A robot's centre leg has a 6 mm steel cover that carries pallets, and beside a window 713 long only a strip 43 wide is left of it, with both edges free. Design the stiffener under that strip: a pallet puts up to 1.7 kN on it, spread along the window. The strip lies 40 to 83 left of the robot's centre line and its underside is 144 above the floor. The window begins 93 ahead of mid-length; behind it a web only 20 wide crosses the cover, and then a second opening runs to the rear beam. The leg's nose plate ends 715 ahead of mid-length, and the rear beam, on which a seat can be welded, begins 710 behind it. A cable duct travels along the leg underneath, its top at 132, but only while no pallet rests on the cover; under a pallet it stands still, 629 to 691 behind mid-length. Yearly need: 400.

Only 12 mm lie between the cover and the passing duct, so the rib is a flat bar 10 deep, which leaves the duct 2. At 30 wide it stays inside the 43 mm strip.

Welded under the cover, the two work as one section. Its second moment is 12,150 mm⁴, against 774 for the bare strip, or 16 times as much. The 20 mm web is too soft to hold the rib, so it spans 803, from the window's front end to its seat on the rear beam. As a simple beam with 1.7 kN along the window, its front end takes 1,700 × 446.5 / 803 = 945 N. That gives 945² × 713 / (2 × 1,700) = 187 N m, and 134 MPa at the rib's lower face. S355 bears that well. The rib then sags by 5 mm, more than the duct's 2, which is allowed because the duct doesn't travel under load. Where the duct then stands, near the seat, the rib sags by only 1.5 mm.

The bar is 1,424 long. It starts 1 mm behind the nose plate, so the cover drops in freely, and it runs to the rear beam, where it can rest on the seat. It is bright bar sawn to length, with no other work.

CAD program (FreeCAD, mm):

```python
"""Cover rib. Stiffens the cover's free edge beside the window.

x = 0 lies 56 left of the robot's centre line, y = 0 at its mid-length with the nose toward -y, and z = 0 is 139 above the floor.
"""

import FreeCAD as App
import Part
from FreeCAD import Vector

END = 725
BEAM_Y = 710
NOSE_T = 10
COVER_RIB_W = 30
COVER_RIB_H = 10


def block(x0, x1, y0, y1, z0, z1):
    return Part.makeBox(x1 - x0, y1 - y0, z1 - z0, Vector(x0, y0, z0))


rib = block(-COVER_RIB_W / 2, COVER_RIB_W / 2, NOSE_T + 1 - END, BEAM_Y, -COVER_RIB_H / 2, COVER_RIB_H / 2)

result = rib
Part.show(result)
```
